In a gate valve for ultra-high vacuum, a stem pushes two lever rollers up and down with up to 3.5 kN, and this part, 300 a year, joins the stem to the rollers. Taking the stem's axis and the line through the roller centres as datums, the stem's shoulder sits 12 mm above the line, with an M8 stud 13 mm long and a 2.5 mm cross hole 8.5 mm below the shoulder; the 13.95 mm rollers, one each side, move between 35.0 and 43.6 mm from the axis, and the levers leave 16 mm of thickness, or 14.6 mm where the rollers' 18 mm rims, 0.6 mm thick, lie beside them. With the valve open, the bonnet is 14.9 mm above the line, and on each side a link rises outward at 28.6° below it, its edge 14.9 mm from the point on the line 45 mm out; no oil, thread locker or trapped gas is allowed.

The rollers swing on arcs, so they need room sideways while the stem moves straight. Two slots 14 mm high give them 11 mm of centre travel for the 8.6 mm they use, with 0.05 mm of play in height.

The piece is milled from 304, 114 × 24 × 14 mm, which leaves 1 mm to each lever and 0.3 mm to each roller's rim. Its ends are rounded at 12 mm about the point 45 mm out. A square corner would reach 16.3 mm towards the link and strike it.

That leaves 5 mm of metal above, below and beyond each slot. At the middle, the stud's 8 mm hole leaves 6 of the 14 mm to bear the bending, and the pin's hole takes 2.5 mm of their height: 1,760 N × 43.6 mm / 540 mm³ = 142 MPa.

The M8 thread goes right through, so no gas is trapped under the stud. A 2.5 mm cross hole takes a pin through the stud, which stops it unscrewing without thread locker. Drilled apart, the holes in crosshead and stud could stand up to 90° from each other once the shoulder is tight, and the pin would not go in. So the two are drilled through together, screwed tight, then taken apart, cleaned and kept as a pair. This is done before the stem is welded to the bellows that seals it, which keeps chips and oil out of the folds. The stem's designer is asked to leave the 2.5 mm hole in the stud to this drilling.

CAD program (OpenSCAD, mm):

```openscad
// Crosshead.

$fn = 96;

ROLLER_D = 14;
CROSSHEAD_H = 24;
CROSSHEAD_T = 14;
CROSS_PIN = [2.5, 12];
CROSS_PIN_Z = -8.5;
SLOT_X = 39.5;  // the rollers' slots in the crosshead
SLOT_L = 11;
STUD = 8;
eps = 0.1;

module slot(l, d) {
    hull()
        for (x = [-l / 2, l / 2])
            translate([x, 0]) circle(d = d);
}

difference() {
    linear_extrude(height = CROSSHEAD_T, center = true)
        difference() {
            slot(2 * SLOT_X + SLOT_L, CROSSHEAD_H);
            for (x = [SLOT_X, -SLOT_X])
                translate([x, 0]) slot(SLOT_L, ROLLER_D);
        }

    // tapped right through, so it vents
    rotate([90, 0, 0])
        cylinder(d = STUD, h = CROSSHEAD_H + 2 * eps, center = true);

    // the pin's hole, drilled through crosshead and stud together, screwed tight
    translate([0, CROSSHEAD_H / 2 + CROSS_PIN_Z, 0])
        cylinder(d = CROSS_PIN[0], h = CROSSHEAD_T + 2 * eps, center = true);
}
```
